This link sets the 8:1 ratio of a hand-led pantograph: it turns on a 6 mm pin and carries in one line a short link's pivot 21 mm out and a hand lever's 168 mm out. With z from the top of the pin's bearing, whose inner ring is 8.2 mm across, each pivot has two flanged bearings, 6 x 15 x 5 mm with flanges of 17 x 1.2 mm, rated at 520 N; their outer faces lie at z 1 and 23 for the short link, which turns below z 0, and at z -12 and 8 for the lever, whose 9 mm high eye sits between them from z -6. An M4 rod at z 8 holds a balance weight behind the pin. Lifting the lever with 30 N, 224 mm from its pivot, loads the link with 6720 N mm; 100 a year, indoors.

The ratio is 168 / 21, and an error of 0.05 mm in the 21 mm alone changes it by 0.24%. So I mill the link from 6061 and cut both bearing seats and the pin's hole in one set-up, before the fork is opened.

At the lever's end a fork holds one bearing above the eye and one below. Their middles are 15 mm apart, which gives 6720 / 15 = 448 N on each, inside the rating of 520 N. Each arm is 3.6 mm thick. The short link hangs below, so its bearings share one tall hub, 19 mm in diameter.

Near the pin the link stays above the short link, which turns freely under it. Further out it steps down to meet the fork. If the lever stands square to the link, the load twists the slimmest section, 7 x 9.8 mm, with about 62 MPa.

A boss of 8.2 mm bears on the pin bearing's inner ring only. The tail is tapped M4 for the balance rod.

The part in OpenSCAD (millimetres):

```openscad
// Main link. A tall hub at the knee and a fork at the elbow take the levers' moments, and its tail takes the balance rod.
// The pin's axis is x = y = 0, and z = 0 lies 1 mm above the top of the pin's bearing.

$fn = 96;
eps = 0.01;

TAP_DEPTH = 10;  // blind tapped hole, M4
BEARING_686_BORE = 6;
BEARING_686_INNER_RING = 8.2;
BEARING_696_OUTSIDE = 15;
BEARING_696_WIDTH = 5;
BEARING_696_FLANGE_T = 1.2;
SEAT_PRESS = 0.01;
RATIO = 8;  // from the pin, the elbow is this many times as far out as the knee
MAIN_LENGTH = 168;
LINK_W = 14;
LINK_GAP = 1;
MAIN_TAIL = 16;
MAIN_W = 7;
MAIN_Z = [BEARING_696_FLANGE_T, 11];
MAIN_HUB_D = 19;
WAIST_R = 8;
// the fork, over its bearings; the main link steps down to it
ELBOW_Z = [-13, 7];
ELBOW_THROAT = 19;
ELBOW_TAPER = 34;
MAIN_UNDER = -6;
MAIN_STEP = [40, 50];
HUB_LENGTH = 22;
BALANCE_Z = 7;

low = MAIN_Z[0];
high = MAIN_Z[1];
knee = MAIN_LENGTH / RATIO;
half = MAIN_W / 2;
radius = MAIN_HUB_D / 2;
bottom = ELBOW_Z[0] + BEARING_696_FLANGE_T;
top = ELBOW_Z[1] - BEARING_696_FLANGE_T;

// A rectangle between two values on each axis, with round corners.
module oblong(u, v, r) {
    translate([u[0] + r, v[0] + r])
        offset(r = r)
            square([u[1] - u[0] - 2 * r, v[1] - v[0] - 2 * r]);
}

// The tail, the knee and the start of the narrow link, with round waists.
module root() {
    translate([0, 0, low])
        linear_extrude(high - low)
            offset(r = -WAIST_R) offset(delta = WAIST_R) {
                oblong([-MAIN_TAIL, knee], [-LINK_W / 2, LINK_W / 2], 2);
                translate([knee, 0]) circle(radius);
                translate([0, -half]) square([MAIN_STEP[1], MAIN_W]);
            }
}

// The elbow's end, which widens from the link to the bearings.
module fork() {
    translate([MAIN_LENGTH, 0, bottom])
        linear_extrude(top - bottom)
            hull() {
                circle(radius);
                translate([-ELBOW_TAPER, -half]) square([ELBOW_TAPER, MAIN_W]);
            }
}

module throat() {
    inset = BEARING_696_WIDTH - 0.2;
    rotate([90, 0, 0])
        linear_extrude(MAIN_HUB_D + 2 * eps, center = true)
            oblong([MAIN_LENGTH - ELBOW_THROAT, MAIN_LENGTH + ELBOW_THROAT],
                   [ELBOW_Z[0] + inset, ELBOW_Z[1] - inset], 4.2);
}

// One bore for a pair of bearings, whose flanges locate it both ways.
module bearing_seat(x) {
    translate([x, 0, bottom - eps])
        cylinder(d = BEARING_696_OUTSIDE - SEAT_PRESS, h = HUB_LENGTH - bottom + eps);
}

difference() {
    union() {
        root();
        translate([MAIN_STEP[0], -half, MAIN_UNDER])
            cube([MAIN_LENGTH - MAIN_STEP[0], MAIN_W, top - MAIN_UNDER]);
        fork();
        translate([knee, 0, low])
            cylinder(d = MAIN_HUB_D, h = HUB_LENGTH - 2 * low);
        translate([0, 0, -LINK_GAP])
            cylinder(d = BEARING_686_INNER_RING, h = LINK_GAP + low + eps);
    }
    throat();
    for (x = [knee, MAIN_LENGTH])
        bearing_seat(x);
    translate([-MAIN_TAIL - eps, 0, BALANCE_Z])
        rotate([0, 90, 0])
            cylinder(d = 4, h = TAP_DEPTH + eps);
    translate([0, 0, -LINK_GAP - eps])
        cylinder(d = BEARING_686_BORE, h = high + LINK_GAP + 2 * eps);
}
```
